This part links the arm's tilt joint to the head and encloses the drive that swings it. Datum: the tilt axis; x runs forward along the swing axis, y sideways along the tilt axis.

At the back it straddles a 12 mm tongue with 1 mm friction discs on both sides, clamped by an M8 bolt. On the +y side a 2 mm pressure plate, with a 12 mm hub and a 4 mm dowel at x = 9.5, lies against the disc. The tongue has flats 14 mm from the axis, at 45 degrees up and down, meant as end stops.

In front, a carrier of 72.9 mm diameter sits at x = 123 to 129, with three M3 threads in its rim at 126, one on top. Behind it the drive needs 71 mm diameter back to x = 91; its motor ends at 70. The head starts at 134.5. A 3.5 mm cable in a 6 mm bush leaves underneath. Worst bending is 16 N m. Keep it light; 200 a year.

A thin bell with a fork behind it would waste most of a block if milled, and 200 a year doesn't carry a die-casting tool. I investment-cast it in A356 and machine only the fits.

The bell is 78 mm outside with a 3 mm wall, 2.5 mm on the cone behind, so its 72 mm room clears the 71 mm drive. At x = 123 it is bored to 73 for the carrier, and it ends at 133, short of the head. Three countersunk holes at 126 take the carrier's screws.

The fork is 32 mm square, and its slot runs from y = -7 to 9.6, which leaves the pressure plate 0.6 mm of play. The -y cheek, 9 mm thick, takes the clamping force; the other only guides the plate's hub in a reamed 12 mm bore and holds the dowel. The slot's floor at x = 14 meets the tongue's flats as the stops.

The neck is hollow, 25 mm, for the cable, which leaves by a 6 mm hole at x = 32. Bending is about 16,000 / 2,130 = 7.5 MPa in the two cheeks, with their 6 mm corner radii and the bores at the axis taken off, and less in the neck, so casting sets the walls, not strength.

The part in CadQuery (millimetres):

```python
"""Drive housing. A bell with the tilt fork at its neck; the carrier's seat is bored."""

import cadquery as cq

SHEET = 2
CAST_R = 0.6
CLEARANCE = {3: 3.4, 4: 4.5, 5: 5.5, 6: 6.6, 8: 8.4}
PRESS = 0.005  # a dowel's seat is reamed under size by this share
BUSHED_D = 6
TONGUE_W = 12
TONGUE_R = 14
DISC_T = 1
THRUST_D = 12
THRUST_PLAY = 0.6
KEY_R, KEY_PIN = 9.5, 4  # the dowel that keeps the thrust plate from turning
HOUSING_D, HOUSING_WALL, HOUSING_END, FORK_W = 78, 3, 133, 32
CARRIER_X = 123
CARRIER_T = 6
CARRIER_D = 73
CARRIER_SCREWS = (90, 210, 330)
DRIVE_CABLE_X = 32


def near(x, y):
    return cq.selectors.NearestToPointSelector((x, y, 0))


def turned(sketch):
    """Revolves a half section (x, radius) about the X axis."""
    return cq.Workplane("XY").placeSketch(sketch).revolve(360, (0, 0, 0), (1, 0, 0))


DISC_Y = TONGUE_W / 2 + DISC_T
FORK_GAP = (-DISC_Y, DISC_Y + SHEET + THRUST_PLAY)
r, half = HOUSING_D / 2, FORK_W / 2
room_r = r - HOUSING_WALL

HOUSING_ROOM = (
    cq.Sketch()
    .polygon([(24, 0), (24, 12.5), (50, 12.5), (73.5, room_r), (HOUSING_END, room_r), (HOUSING_END, 0), (24, 0)])
    .vertices(near(24, 12.5) + near(50, 12.5))
    .fillet(4)
    .reset()
    .vertices(near(73.5, room_r))
    .fillet(24)
    .reset()
)
bell = (
    cq.Sketch()
    .polygon([(46, 0), (46, 12), (73, r), (HOUSING_END, r), (HOUSING_END, 0), (46, 0)])
    .vertices(near(73, r))
    .fillet(27)
    .reset()
)

# the neck, with a round end
side = (
    cq.Workplane("XZ")
    .moveTo(0, half)
    .lineTo(80, half)
    .lineTo(80, -half)
    .lineTo(0, -half)
    .threePointArc((-half, 0), (0, half))
    .close()
    .extrude(FORK_W, both=True)
)
neck = (
    cq.Workplane("YZ", origin=(-half, 0, 0))
    .rect(FORK_W, FORK_W)
    .extrude(75)
    .edges("|X")
    .fillet(6)
    .intersect(side)
)

# the casting, rounded where the neck runs into the bell
casting = (
    neck.union(turned(bell))
    .edges(cq.selectors.BoxSelector((49, -25, -25), (55, 25, 25)))
    .fillet(6)
    .cut(turned(HOUSING_ROOM))
)

# the fork's gap, with rounded inside corners
gap = cq.Workplane("XY", origin=(-FORK_W, FORK_GAP[0], -FORK_W)).box(
    FORK_W + TONGUE_R, FORK_GAP[1] - FORK_GAP[0], 2 * FORK_W, centered=False
)
casting = (
    casting.cut(gap)
    .edges("|Z")
    .edges(cq.selectors.BoxSelector((TONGUE_R - 1, FORK_GAP[0] - 1, -1), (TONGUE_R + 1, FORK_GAP[1] + 1, 1)))
    .fillet(CAST_R)
)

carrier_seat = cq.Workplane("YZ", origin=(CARRIER_X, 0, 0)).circle(CARRIER_D / 2).extrude(HOUSING_END - CARRIER_X)
thrust_seat = cq.Workplane("XZ", origin=(0, half, 0)).circle(THRUST_D / 2).extrude(9)
key_seat = cq.Workplane("XZ", origin=(KEY_R, half, 0)).circle(KEY_PIN * (1 - PRESS) / 2).extrude(9)
pivot_hole = cq.Workplane("XZ", origin=(0, -half, 0)).circle(8.1 / 2).extrude(-10)
# cable way, square to the neck's underside
cable_way = cq.Workplane("XY", origin=(DRIVE_CABLE_X, 0, -half)).circle(BUSHED_D / 2).extrude(6)

part = casting.cut(carrier_seat).cut(thrust_seat).cut(key_seat).cut(pivot_hole).cut(cable_way)

# countersunk screw holes into the carrier
CARRIER_SCREW_X = CARRIER_X + CARRIER_T / 2
screw_r, sink_r = CLEARANCE[3] / 2, 6.8 / 2
screw_hole = (
    cq.Workplane("XY", origin=(CARRIER_SCREW_X, 0, 0))
    .polyline([
        (0, r - 4),
        (screw_r, r - 4),
        (screw_r, r - (sink_r - screw_r)),
        (sink_r, r),
        (sink_r, r + 1),
        (0, r + 1),
    ])
    .close()
    .revolve(360, (0, 0, 0), (0, 1, 0))
)
for angle in CARRIER_SCREWS:
    part = part.cut(screw_hole.rotate((0, 0, 0), (1, 0, 0), angle))

result = part
```
